Behind the iceberg of a show robot we want a rear peak that the audience sees above the main platform. It must lift away with its carrier plate for service.

The datum is the plate's top, midway between two wooden pegs; y is back, z up, in mm. The pegs stand at x = ±28. They are 10 thick and 20 tall, tapering to 5 at the tip. The plate spans x = ±50.

In front, the iceberg's back is a plane through y = -33 at z = 0, leaning forward 24° from upright. It spans x = -175 to 64 at that level. The platform is at z = 57. The plate's two screws, at x = ±40, y = 60, must be reached from above. A stop button's head, 30 across, stands at y = 90 and is struck from above.

Keep it under 3 N. Painted, indoors, two a year.

Foam keeps it light enough to stay solid, so there is no hollow to mill. The front is sawn to the iceberg's own 24° plane. It lies flat on the ice, which helps to steady the end that reaches some 130 mm past the plate on the left. Since that plane faces upward, the peak can be lifted off freely.

The rest is milled: six-sided sections on a 9 mm upright foot, drawn in toward a top at z = 99, which is 42 mm above the platform. A step with a 10 mm inner radius breaks the right end, so that it reads as split ice.

The back edge stays more than 10 mm in front of the plate's screws and well clear of the stop button. A key and a hand therefore come down from above unhindered.

Two 10.1 mm holes, 22 mm deep, fit over the pegs and are glued.

CAD program (build123d, mm):

```python
"""Crag. The brief's datum lies at (0, 130, 319) here; the axes point the same way."""

import functools
import math
from build123d import *

UP = (Align.CENTER, Align.CENTER, Align.MIN)
TUBE = 10
RAIL_Y, RAIL_Z = 190, 70
RAIL_TOP = RAIL_Z + TUBE / 2
POST_L = 240
POST_TOP = RAIL_TOP + POST_L
DECK_T = 4
BACK_Y, BACK_KNEE, BACK_LEAN = 178, 136, 24  # the iceberg's back: y and z of its knee, and its lean forward above that
ICE_FOOT = 9
SHOULDER_ANGLES = [math.radians(a) for a in (0, 20, 40, 60)]
CRAG_Z, CRAG_ROUND = POST_TOP + DECK_T, 4
CRAG_ROWS = [  # z and six corners
    (CRAG_Z + ICE_FOOT, (-190, 64), (74, 60), (95, 104), (71, 164), (-70, 178), (-172, 152)),
    (388, (-187, 72), (61, 75), (83, 108), (69, 150), (-75, 152), (-170, 135)),
    (418, (-185, 78), (49, 94), (73, 117), (64, 141), (-80, 134), (-168, 122)),
]
LEDGE, LEDGE_R = [(63, 430), (68, 382), (110, 362)], 10  # x, z of the step in the crag's right end
PEG_L = 20
PEG_HOLE = 10.1
CRAG_PEGS = [(-28, 130), (28, 130)]


def tan(degrees):
    return math.tan(math.radians(degrees))


BACK_PLANE = Plane((0, BACK_Y, BACK_KNEE), x_dir=(1, 0, 0), z_dir=(0, 1, tan(BACK_LEAN)))


def carved(z, corners, rounds):
    """A level section through the ice: straight facets, each ridge rounded off over its own length."""
    points = [Vector(c) for c in corners]
    ins = [p + (points[k - 1] - p).normalized() * r for k, (p, r) in enumerate(zip(points, rounds))]
    outs = [p + (points[(k + 1) % len(points)] - p).normalized() * r for k, (p, r) in enumerate(zip(points, rounds))]
    with BuildSketch(Plane.XY.offset(z)) as section:
        with BuildLine():
            for k, p in enumerate(points):
                Line(outs[k - 1], ins[k])
                Bezier(ins[k], p, outs[k])
        make_face()
    return section.sketch


def row_at(rows, z):
    """A row of sizes at any height between two given ones."""
    below, above = next(pair for pair in zip(rows, rows[1:]) if z <= pair[1][0])
    share = (z - below[0]) / (above[0] - below[0])
    return [Vector(a) + (Vector(b) - Vector(a)) * share if isinstance(a, tuple) else a + (b - a) * share for a, b in zip(below, above)]


def drawn_in(corners, by):
    """The corners of a section whose sides have all moved inward."""
    sides = [((corners[k - 1] - p).normalized(), (corners[(k + 1) % len(corners)] - p).normalized()) for k, p in enumerate(corners)]
    return [p + (a + b) * by / b.cross(a).Z for p, (a, b) in zip(corners, sides)]


def carve(rows, shoulder=0):
    """A block through level sections (z, corners, rounds), on an upright foot, with a round shoulder at its top."""
    sections, top, rounds = [carved(*row) for row in rows], rows[-1][0], rows[-1][2]
    with BuildPart() as ice:
        if shoulder:
            levels = [(top - shoulder * (1 - math.sin(a) / math.sin(SHOULDER_ANGLES[-1])), shoulder * (1 - math.cos(a))) for a in SHOULDER_ANGLES]
            crown = [carved(z, drawn_in(row_at([(row[0], *row[1]) for row in rows], z)[1:], by), rounds) for z, by in levels]
            loft(crown)
            sections[-1] = crown[0]
        loft(sections)
        extrude(ice.faces().sort_by(Axis.Z)[0], amount=ICE_FOOT, dir=(0, 0, -1))
        split(bisect_by=Plane.XZ.offset(-BACK_Y))
    return ice.part


@functools.cache
def crag_outside():
    with BuildPart() as ice:
        add(carve([(z, corners, [18, 13, 9, 10, 20, 22]) for z, *corners in CRAG_ROWS], CRAG_ROUND))
        with BuildSketch(Plane.XZ) as step:
            Polygon(*LEDGE, (LEDGE[-1][0], LEDGE[0][1]), align=None)
            fillet(step.vertices().sort_by_distance(LEDGE[1])[0], LEDGE_R)
        extrude(amount=RAIL_Y, both=True, mode=Mode.SUBTRACT)
    return ice.part


with BuildPart() as ice:
    add(crag_outside())
    split(bisect_by=BACK_PLANE)
    with Locations(*[(x, y, CRAG_Z) for x, y in CRAG_PEGS]):
        Cylinder(PEG_HOLE / 2, PEG_L + 2, align=UP, mode=Mode.SUBTRACT)

result = ice.part
```
